A sealed underwater drive has no moving air. This part carries heat from a motor and a circuit board to the housing's wall. In mm, z to the rear, y up from the barrel's axis:
- Motor: 32 across, axis y -15.5, from z 143.5 to a flat end at z 185.5. It gives off 8 W. Its leads leave at x -8, y -1.6, z 166.
- Board: front face at z 190, giving off 5 W over a field 25 wide, y -7 to -19. A soft pad, squeezed to 1.2, lies between.
- Housing room: 42 wide with upright walls, closed below y -11.5 by a half circle of radius 21. It slides over from the rear, so a gap is needed, to be filled with paste.
- The part should stay within 6 K of the wall.
- 60 a year.

Heat has to travel from a round motor to a wall of another shape, so the part fills the space between them: bored 32.1 mm inside for a thin bond, and following the wall outside with 0.3 mm for paste. At an estimated 3 W/K, 13 W raises it about 4 K.

Two cheeks run along the motor from z 150. Level with the motor's axis they are about 4.3 mm thick. Under the motor only 0.65 mm of metal would remain. Heat would cross it easily, but it is too thin to mill, so a slot 24 mm wide opens the bottom.

A sole 3.3 mm thick joins the cheeks and seats on the motor's end, which fixes the pad's gap at 1.2 mm. The top is cut flat at y -7, level with the pad's edge and below the motor's leads.

Milled 6061-T6 conducts well and needs no tooling.

The part in OpenSCAD (millimetres):

```openscad
// Heat shoe. Two cheeks lie along the motor; the sole between them seats on its end.

$fn = 96;
eps = 0.01;

OUTPUT_Y = 13;  // the output axis above the barrel's centre
MODULE = 1;
WHEEL_TEETH = 40;
PINION_TEETH = 17;
PINION_Y = OUTPUT_Y - MODULE * (WHEEL_TEETH + PINION_TEETH) / 2;
LEAD_IN = 0.5;
CAVITY_W = 42;
CAVITY_R = 32.5;
GLUE_PLAY = 0.1;
CARRIER_END = 100;
BIG_D = 32;
BIG_HEAD = 43.5;
BIG_MOTOR = 42;
SHOE_Z = 150;
SHOE_GAP = 0.3;
SHOE_X = 12;
SHOE_TOP = -7;
THERMAL_PAD_ROOM = 1.2;
POST_L = 90;
POWER_Z = CARRIER_END + POST_L;

PINION = [0, PINION_Y];
SHOE_BORE = BIG_D + GLUE_PLAY;
SOLE_Z = CARRIER_END + BIG_HEAD + BIG_MOTOR;
SHOE_END = POWER_Z - THERMAL_PAD_ROOM;

// Round about the origin, and running out toward +y.
module slot_outline(width, reach) {
    hull()
        for (y = [0, reach])
            translate([0, y]) circle(d = width);
}

// The lower part of the rear housing's room: round below, with straight sides.
module shoe_outline() {
    half = CAVITY_W / 2 - SHOE_GAP;
    low = CAVITY_W / 2 - CAVITY_R;
    intersection() {
        hull()
            for (y = [low, SHOE_TOP])
                translate([0, y]) circle(r = half);
        translate([-CAVITY_W / 2, SHOE_TOP - CAVITY_W]) square(CAVITY_W);
    }
}

module shoe_slot_outline() {
    translate(PINION) rotate(180) slot_outline(2 * SHOE_X, CAVITY_R);
}

// The motor's bore, with a lead-in at its mouth.
module shoe_bore() {
    r = SHOE_BORE / 2;
    depth = SOLE_Z - SHOE_Z;
    rotate_extrude()
        polygon([
            [0, -eps],
            [r + LEAD_IN + eps, -eps],
            [r, LEAD_IN],
            [r, depth],
            [0, depth]
        ]);
}

difference() {
    translate([0, 0, SHOE_Z])
        linear_extrude(SHOE_END - SHOE_Z) shoe_outline();
    translate([PINION[0], PINION[1], SHOE_Z]) shoe_bore();
    translate([0, 0, SHOE_Z - eps])
        linear_extrude(SOLE_Z - SHOE_Z + eps) shoe_slot_outline();
}
```
